The undriven end of a long brush roller needs a journal, 600 of them a year, running in water and grit. With the bearing's inner side face as datum, a sealed 6902 bearing (15 x 28 x 7 mm, inner ring 19.2 mm outside) extends 7 mm outward, and the roller, an aluminium tube of 30 mm outside diameter reamed to 27 mm for 41 mm, ends 15 mm inward; a 5 mm cross pin passes through the tube 42.5 mm inward of the datum. The brush can load this end with about 170 N, and the bearing's inner ring has to stay fixed on the journal.

The tube's wall is far too thin to carry a 15 mm journal itself, so a separate plug is turned from 303 stainless, which stands the water and cuts well.

The plug is 27.05 mm in diameter and 40 mm long, a 0.05 mm press in the reamed seat, with a 5 mm cross hole for the pin as a positive lock. A 30 mm collar, 3 mm thick, stops against the tube's end and so fixes the length. From there a 19 mm neck runs to the bearing. It is just under the inner ring's 19.2 mm, so it supports the ring and stays off the seal.

The journal is 8 µm over 15 mm, a light press for a ring that turns with it, and a circlip groove 7 mm out holds the ring endways. At 170 N, 3.5 mm from the shoulder, its bending stress is under 2 MPa. The plug is bored out to 22 mm from the inside to save weight. Even if it carried the load alone as far as the cross hole, 46 mm from the bearing's middle, its 2.5 mm wall would see under 10 MPa, and 303 yields at about 240 MPa.

CAD program (CadQuery, mm):

```python
"""Idle stub."""

import cadquery as cq

BEARING = {6000: (10, 26, 8, 15.1), 6001: (12, 28, 8, 17.1), 6002: (15, 32, 9, 20.4), 6902: (15, 28, 7, 19.2)}  # bore, outside, width, inner ring
CIRCLIP = {12: (11.5, 3.3, 1.8), 15: (14.3, 3.6, 2.2)}  # DIN 471: groove, lug, width
CIRCLIP_SLOT = 1.1
LEAD_IN = 0.5
K6 = 0.008  # a shaft's oversize under a turning inner ring
PLATE_T = 8
BEAM_L = 1130
BRUSH_L = 1100
BRUSH_RINGS = 40
TUBE_D = 30
PIN_D = 5
PIN_Y = BRUSH_L / 2 - BRUSH_L / BRUSH_RINGS
PLUG_SEAT, PLUG_PRESS, PLUG_L, COLLAR_L, NECK_D = 27, 0.05, 40, 3, 19  # the tube is reamed H7 and the plug pressed in
PLUG_D, PLUG_BORE, PLUG_DEPTH = PLUG_SEAT + PLUG_PRESS, 22, 32


def stepped(start, steps, lead=LEAD_IN):
    """Radius and z along steps of (diameter, end), with a lead-in on each outer corner."""
    points = []
    for k, (d, end) in enumerate(steps):
        before = steps[k - 1][0] if k else 0
        after = steps[k + 1][0] if k + 1 < len(steps) else 0
        c0, c1 = (min(lead, (d - other) / 6) for other in (before, after))
        points += [(d / 2 - c0, start), (d / 2, start + c0)] if c0 > 0 else [(d / 2, start)]
        points += [(d / 2, end - c1), (d / 2 - c1, end)] if c1 > 0 else [(d / 2, end)]
        start = end
    return points


def circlip_groove(d, z):
    return (
        cq.Workplane("XY", origin=(0, 0, z))
        .circle(d)
        .circle(CIRCLIP[d][0] / 2)
        .extrude(CIRCLIP_SLOT)
    )


TUBE_END = (BRUSH_L - BEAM_L) / 2
STUB_START, STUB_PIN = TUBE_END - PLUG_L, PIN_Y - BEAM_L / 2
PLUG_STEPS = [(PLUG_D, TUBE_END), (TUBE_D, TUBE_END + COLLAR_L), (NECK_D, 0)]
STUB_STEPS = PLUG_STEPS + [(15 + K6, PLATE_T + 3)]

hollow = [(0, STUB_START + PLUG_DEPTH + 0.3 * PLUG_BORE), (PLUG_BORE / 2, STUB_START + PLUG_DEPTH), (PLUG_BORE / 2, STUB_START)]
pin_hole = cq.Workplane("YZ", origin=(0, 0, STUB_PIN)).circle(PIN_D / 2).extrude(TUBE_D / 2, both=True)

result = (
    cq.Workplane("XZ")
    .polyline([*hollow, *stepped(STUB_START, STUB_STEPS), (0, STUB_STEPS[-1][1])])
    .close()
    .revolve(360, (0, 0), (0, 1))
    .cut(circlip_groove(15, BEARING[6902][2]))
    .cut(pin_hole)
)
```
